A television turns on top of a plastic column. This part is the fixed half of the swivel, fastened to the column. Datum: swivel axis, X to the side, in mm.

- Column top: 93 × 57 with round ends, including any plastic rim round this part. Its 3.2 mm deck has screw holes for M4 from below at (±22, ±17.5), with 4 mm of screw standing above the deck.
- A 10 mm pin passes through on the axis and clamps the stack with 2,000 N.
- A bronze disc, 50 across, lies on top; the set turns on it.
- A stop tab, 10 wide and 3 thick, its middle 20 from the axis on X, reaches 3.5 down into this part and must not turn.
- Loads: 120 N of weight, 25 N m of overturning moment, and 18 N m of twist at the stops.
- Dry rooms; 100,000 a year.

The part needs threads, a flat seat and a hard edge for the stop, which a steel plate gives in one piece. I take 4 mm S355, blanked in one stroke of a compound die, then drilled, tapped and zinc plated.

The outline is 86 × 50 mm with round ends. It supports the whole 50 mm disc and leaves about 3.5 mm on the column for a plastic rim.

The pin's hole is 10.2 mm. The tab drops into a 10.2 × 4.2 mm slot, so it has only 0.1 mm to each side in the turning direction. At the stops it presses with 18 N m / 20 mm = 900 N on 3 × 3.5 mm, which is 86 MPa, far below yield.

The four M4 threads use the plate's full 4 mm. Under 25 N m the plate tips about its edge, 25 mm from the axis. The far pair of screws then holds 25 / 0.0425 = 590 N, about 300 N each. At least 5 mm of steel is left between a thread and the edge.

The part in OpenSCAD (millimetres):

```openscad
// Swivel plate.

$fn = 96;

PLATE_T = 4;
STOP_W = 10;
STOP_R = 20;
KEYWAY = [4.2, STOP_W + 0.2];
PIN_HOLE = 10.2;
SWIVEL_L = 86;
SWIVEL_W = 50;
SWIVEL_SCREWS = [for (x = [-22, 22], y = [-17.5, 17.5]) [x, y]];

module slot(length, width) {
    hull()
        for (side = [-1, 1])
            translate([side * (length - width) / 2, 0])
                circle(d = width);
}

module swivel_plate() {
    linear_extrude(PLATE_T)
        difference() {
            slot(SWIVEL_L, SWIVEL_W);
            circle(d = PIN_HOLE);
            translate([STOP_R, 0])
                square(KEYWAY, center = true);
            for (p = SWIVEL_SCREWS)
                translate(p)
                    circle(r = 2);  // M4
        }
}

swivel_plate();
```
